This is the driven wheel of the middle spur stage in a valve actuator's gear train. It sits on a shaft that also carries the next pinion. Datum: the shoulder of that shaft, on which the wheel rests.

- Shaft seat: 12.03 mm in diameter, starting at the shoulder.
- Driver: a hardened pinion, module 1, 17 teeth, 20 degrees, on an axis 45 mm away. Its teeth reach from 1 mm below the datum to 8.5 above.
- Ratio: 73 to 17.
- Torque: 3.3 N m, reversing, at 160 rpm. It must pass to the shaft without slip.
- Other wheels turn 1.5 mm below the datum and 8.5 mm above it.
- Grease packed; 1,500 a year.

The ratio and the 45 mm centre distance fix 73 teeth at module 1, so the free choices are width, material and seat.

At the pitch circle, 3.3 N m is a tooth force of only 90 N. On a 7 mm face that bends the teeth with about 30 MPa, so C45 serves unhardened, against a hardened pinion. The wheel is turned from bar and hobbed.

The 7 mm width leaves 1.5 mm to the wheel above, as there is below, and the pinion overlaps it at both faces. Teeth are thinned by 0.07 mm for backlash.

A plain 12 mm bore on the 12.03 mm seat needs no key. The fit presses with about 250 MPa, which at a friction of 0.1 holds roughly 35 N m, ten times the load. The bore's 0.5 mm chamfers help it start straight. With no hub and no web, both faces are flat.

The part in build123d (millimetres):

```python
"""Second wheel."""

import math
from build123d import *

def polar(r, angle, about=(0, 0)):
    return (about[0] + r * math.cos(math.radians(angle)), about[1] + r * math.sin(math.radians(angle)))


def stepped(start, *steps, edge=0.5, bore=False):
    """The (r, z) line of a turned shaft or bore. A step is (diameter, where it ends), with its lower and upper chamfer if they aren't edge."""
    line, low, way = [], start, -1 if bore else 1
    for k, (d, high, *own) in enumerate(steps):
        rise = [way * (d - steps[j][0]) / 2 if 0 <= j < len(steps) else math.inf for j in (k - 1, k + 1)]
        a, b = (c if step > c + 0.25 or not c else max(step, 0) for c, step in zip(own or (edge, edge), rise))
        line += [(d / 2 - way * a, low), (d / 2, low + a), (d / 2, high - b), (d / 2 - way * b, high)]
        low = high
    return [p for k, p in enumerate(line) if not k or math.dist(p, line[k - 1]) > 1e-6]


PRESSURE, BACKLASH = 20, 0.07  # degrees; modules taken off each tooth
SECOND = (1, 17, 73)


def tips(module, teeth):
    return module * (teeth + 2)


SEAT_D = 12
SECOND_FACE = 7
SECOND_WHEEL_LINE, SECOND_WHEEL_BORE = stepped(0, (tips(SECOND[0], SECOND[2]), SECOND_FACE), edge=0.3), stepped(0, (SEAT_D, SECOND_FACE), bore=True)


def section(outside, bore=None):
    """Half the section of a turned piece, in the XZ plane."""
    bore = list(bore or [])
    if not bore or not bore[-1][0]:
        bore.append((0, outside[-1][1]))
    if not bore[0][0]:
        bore.insert(0, (0, outside[0][1]))
    with BuildSketch(Plane.XZ) as half:
        Polygon(*outside, *bore[::-1], align=None)
    return half.sketch


def gear(module, teeth, backlash=BACKLASH, tip=1, root=1.25):
    """The outline of an involute wheel, with a tooth on +x."""
    pitch = module * teeth / 2
    base, top, bottom = pitch * math.cos(math.radians(PRESSURE)), pitch + tip * module, pitch - root * module
    foot = max(base, bottom)

    def involute(r):
        angle = math.acos(min(base / r, 1))
        return math.tan(angle) - angle

    def half(r):
        return math.degrees(module * (math.pi / 2 - backlash) / (2 * pitch) + involute(pitch) - involute(r))

    edges, step = [], 360 / teeth
    for middle in (k * step for k in range(teeth)):
        for side in (-1, 1):
            edges.append(Edge.make_three_point_arc(*(polar(r, middle + side * half(r)) for r in (foot, (foot + top) / 2, top))))
            if foot > bottom:
                edges.append(Edge.make_line(*(polar(r, middle + side * half(foot)) for r in (bottom, foot))))
        edges.append(Edge.make_three_point_arc(*(polar(top, middle + a) for a in (-half(top), 0, half(top)))))
        edges.append(Edge.make_three_point_arc(*(polar(bottom, middle + a) for a in (half(foot), step / 2, step - half(foot)))))
    return Face(Wire(edges))


def gaps(module, teeth, low, high, twist=0):
    """What a hob takes out of a blank between two heights."""
    blank = Face(Wire.make_circle(tips(module, teeth) / 2 + module), [gear(module, teeth, tip=1.1).outer_wire()]).moved(Location((0, 0, low), (0, 0, -twist / 2)))
    return Solid.extrude_linear_with_rotation(blank, (0, 0, 0), (0, 0, high - low), twist) if twist else Solid.extrude(blank, (0, 0, high - low))


with BuildPart() as wheel:
    revolve(section(SECOND_WHEEL_LINE, SECOND_WHEEL_BORE), Axis.Z)
    add(gaps(SECOND[0], SECOND[2], 0, SECOND_FACE), mode=Mode.SUBTRACT)

result = wheel.part
```
